- Purpose: hold and guide the upper end of a wheel's suspension spring, and end the wheel's upward travel.
- Datum: the underside of the deck above. A fixed steel post, 12 mm in diameter, comes down from it through the part.
- Spring: 23 mm outside, 2.5 mm wire, 72 mm long when free. It needs 61 mm of length at mid-travel.
- The carrier below, on which the spring stands, has its top 64 mm under the datum at mid-travel. It must stop after rising 10 mm. It slides on the post by a plastic bush, flush with its top, in a 14 mm bore whose mouth is chamfered to 15 mm.
- Loads: 107 N from the spring at most; 175 N when the carrier hits the stop.
- The spring moves at every floor edge and must not scrape metal on the post.
- Yearly need: 1,200.

One turned piece does three jobs. Its flange, 24 mm across and 3 mm thick, lies against the deck and covers the whole 23 mm spring, which then has its 61 mm. Below it, a 17.4 mm body fits the spring's 18 mm inside with 0.3 mm to spare all round, so the coils stay straight. The body ends 54 mm under the deck, exactly 10 mm above the carrier, and is the stop.

Acetal slides well against the spring and softens the blow. At the stop, the flat end meets the carrier's metal only between 15 mm and 16.8 mm in diameter, on about 45 mm². Even if the bush inside that ring bears nothing, 175 N is 3.9 MPa there, which acetal carries easily.

The 12.3 mm bore slips over the post without tools. The spring itself keeps the sleeve up, so it needs no fixing. The lower edge has a 0.3 mm chamfer to lead it into the coils.

The part in FreeCAD (millimetres):

```python
"""Spring sleeve."""

import FreeCAD as App
import Part
from FreeCAD import Vector

LOWER_Z = 264
WHEEL_D = 150
EAR_HIGH = 125
GUIDE_D = 12
BUMP = 10
SLEEVE_D, SLEEVE_FLANGE, SLEEVE_LIP = 17.4, 24, 3
SPRING_Z = WHEEL_D / 2 + EAR_HIGH


def spun(corners):
    """The round piece with the half section (radius, height)."""
    points = [Vector(r, 0, z) for r, z in corners]
    face = Part.Face(Part.makePolygon(points + points[:1]))
    return face.revolve(Vector(0, 0, 0), Vector(0, 0, 1), 360)


SLEEVE_L = LOWER_Z - SPRING_Z - BUMP
SLEEVE = [(GUIDE_D / 2 + 0.15, -SLEEVE_L), (SLEEVE_D / 2 - 0.3, -SLEEVE_L), (SLEEVE_D / 2, 0.3 - SLEEVE_L), (SLEEVE_D / 2, -SLEEVE_LIP),
          (SLEEVE_FLANGE / 2, -SLEEVE_LIP), (SLEEVE_FLANGE / 2, 0), (GUIDE_D / 2 + 0.15, 0)]


def make_spring_sleeve():
    """Seats and guides the spring; its end is the bump stop."""
    return spun(SLEEVE)


result = make_spring_sleeve()
Part.show(result)
```
